On a saw's lift cylinder, a limit switch ends the bow's rise. A dog that moves with the piston rod trips it. The bracket holds the switch on the barrel.

Positions are from the cylinder's axis, heights from its lower pin.

- Barrel: 62 mm in diameter. A nut of 74 mm diameter, its rim chamfered by 1 mm, covers it from 302 mm up and must stay free to turn.
- Switch: 31 mm wide, 62 mm high, 85 g; centred 78 mm to the left, underside at 270 mm, back face 23 mm in front of the axis. Two M4 screws, 20 mm apart, sit 12 mm above its underside.
- Dog: 36 mm in diameter, it slides up and down 42 mm to the left and 43 mm in front.
- The dog sets the height, so the switch needs no adjustment.
- The cylinder swings through 28°, in oil mist and cutting fluid.
- 150 a year.

The load is a light switch, so the neighbours decide the shape. I use a flat 6 mm plate of S355, laser-cut, drilled and welded to the barrel by one edge.

Behind the switch it is 34 mm wide and 60 mm high, which backs nearly the whole body. Toward the barrel it narrows to 14 mm. That edge ends at 295 mm, 7 mm below the nut, and from there the upper side climbs at 45° past the nut's rim. It clears the chamfered rim by only 0.8 mm, so a jig must hold the plate's height to within 0.5 mm while it is welded.

The plate lies from 17 to 23 mm in front of the axis. The dog comes as near as 43 - 18 = 25 mm, so it passes with 2 mm to spare.

The welded edge is straight. It touches the barrel at the plate's back, while at the front the round barrel falls away by 5 mm and leaves a groove for the weld.

Two round 4.5 mm holes take the switch's screws. Slots would only let it slip.

The model, in CadQuery:

```python
"""Switch bracket, lying on its back: x runs from the cylinder's axis, y is the height above its lower pin, and z = 0 is the back face, 17 in front of the axis."""

import math
import cadquery as cq

RAM_D = 62
HEIGHT_SWITCH = (-78, -23, 270)
SWITCH_PLATE_T = 6
CLEAR = {4: 4.5, 5: 5.5, 6: 6.6, 8: 9, 10: 11, 12: 13.5, 16: 17.5, 20: 22}  # clearance holes

LIMIT_HOLES = [(-10, 12), (10, 12)]

x, y, z = HEIGHT_SWITCH
root = -round(math.sqrt((RAM_D / 2) ** 2 - (y + SWITCH_PLATE_T) ** 2))
bracket = (
    cq.Workplane("XY")
    .polyline([(root, z + 11), (root, z + 25), (x + 17, z + 60), (x - 17, z + 60), (x - 17, z), (x + 17, z)])
    .close()
    .extrude(SWITCH_PLATE_T)
    .edges("|Z").filter(lambda e: abs(e.Center().x - (x + 17)) < 0.01).fillet(5)
    .edges("|Z and <X").fillet(3)
    .faces(">Z").workplane(origin=(x, z, 0))
    .pushPoints(LIMIT_HOLES)
    .hole(CLEAR[4])
)

result = bracket
```
